Once a robot's shoulder joint has been bolted together through a gap at its side, this part closes that gap. The gap is 14 mm wide. Inside it lies a flange rim 144.8 mm across, but only for the first 4 mm; behind it the heads and washers of the joint's ten screws stand out to 140 mm across, and between them the gap is open down to a much thinner neck. Both neighbours are at least 149 mm across and already in place, so the part has to go on from the side, by hand, and come off again for service. A rubber cover 1.3 mm thick goes over it, and the two together should end about level with 149 mm. In some places one neighbour turns past at 150° a second and must not be touched. Three per robot make 450 a year.

A thin split ring can be opened, led round the neck and let go, which a closed ring cannot. I make it 1 mm thick with a bore of 145 mm. Even pulled out straight, that wall strains only 0.5 / 73 = 0.7 %, which PA12 stands many times over. The slit is 0.8 mm wide, so little is left open under the rubber.

The length is 13.4 mm, which leaves 0.3 mm to each side of the gap and keeps the turning neighbour free. The ring sits on the 4 mm of rim and bridges the other 10 mm or so by its own stiffness, giving the rubber something round to lie on.

Printing from nylon powder needs no tool, and 450 light rings a year nest well in a printer's build.

The model, in CadQuery:

```python
"""Shoulder slide ring."""

import cadquery as cq

FLANGE_D = 145  # keyhole flange
FLANGE_T = 8
FACE = 29  # seat to the keyhole flange's face
LIP = 4
GEAR_T = 11
SLIDE_RING_T = 1

SPANNER_GAP = FACE - FLANGE_T - GEAR_T
COVER_LENGTH = SPANNER_GAP + FLANGE_T - LIP - 0.6


def ring(outer, inner, length):
    return cq.Workplane("XY").circle(outer / 2).circle(inner / 2).extrude(length)


slit = cq.Workplane("XY").box(FLANGE_D, 0.8, 2 * FACE, centered=(False, True, True))  # slit, to spring it on

result = ring(FLANGE_D + 2 * SLIDE_RING_T, FLANGE_D, COVER_LENGTH).cut(slit)
```
